Four lugs hang a concrete screed's cross beam on two pins, about which it rocks 4° each way. The beam is a hollow section, 100 mm wide fore and aft, with corners of 8 mm radius. From the middle of its underside, the pin's axis lies 55 mm rearward and 70 mm down. The pins are 20 mm in diameter, and on each pin two lugs straddle a 10 mm thick arm with 12 mm between them. If one end of the head snags at full pull, a single lug sees up to 19 kN fore and aft. Wet concrete splashes the joint. With 100 machines a year, 400 lugs are needed.

The load acts fore and aft, 70 mm below the beam, so the lug stands in that plane and works as a short cantilever. It is laser-cut from 10 mm S355 and welded to the beam's underside.

Its root is 80 mm long, which just fits the 84 mm of flat between the beam's rounded corners. There 19 kN × 70 mm / (80² × 10 / 6 mm³) = 125 MPa. The rear side runs from the root as a tangent into a 60 mm round eye, and the front side nearly so, which leaves no sharp notch.

The eye has 20 mm of metal round a 20 mm hole. The pin presses on it with 19,000 / (20 × 10) = 95 MPa. The hole is drilled and reamed only after all four lugs are on the beam, in one line, because the welds would pull finished holes apart and the pins would bind.

The part in FreeCAD (millimetres):

```python
"""Lower lug."""

import FreeCAD as App
import Part
from FreeCAD import Vector

LIFT_X = -845
PIN_D = 20
CHEEK_T = 10
BEAM_PIN = (-790, 775)
BEAM, BEAM_TOP = (100, 50, 4), 895


def beam_lug(pin, bore):
    """A lug that hangs under the beam, drawn upside down: x runs rearward and y downward from the middle of the beam's underside."""
    x, z = pin[0] - LIFT_X, abs(pin[1] - BEAM_TOP + BEAM[1] / 2) - BEAM[1] / 2
    centre = Vector(x, z, 0)
    a, b = Vector(-40, 0, 0), Vector(40, 0, 0)
    c = Vector(x + 24, z - 18, 0)  # the front edge meets the round end at a tangent

    # the other edge aims at a point on the round end, but enters the circle before it
    aim = Vector(x - 18, z + 24, 0)
    along = (aim - a).normalize()
    d = aim - along * (2 * (aim - centre).dot(along))

    outline = Part.Wire([
        Part.LineSegment(a, b).toShape(),
        Part.LineSegment(b, c).toShape(),
        Part.Arc(c, Vector(x + 18, z + 24, 0), d).toShape(),
        Part.LineSegment(d, a).toShape(),
    ])
    body = Part.Face(outline).extrude(Vector(0, 0, CHEEK_T))
    return body.cut(Part.makeCylinder(bore / 2, CHEEK_T + 2, centre - Vector(0, 0, 1)))


lug = beam_lug(BEAM_PIN, PIN_D)  # reamed in line after welding

result = lug
Part.show(result)
```
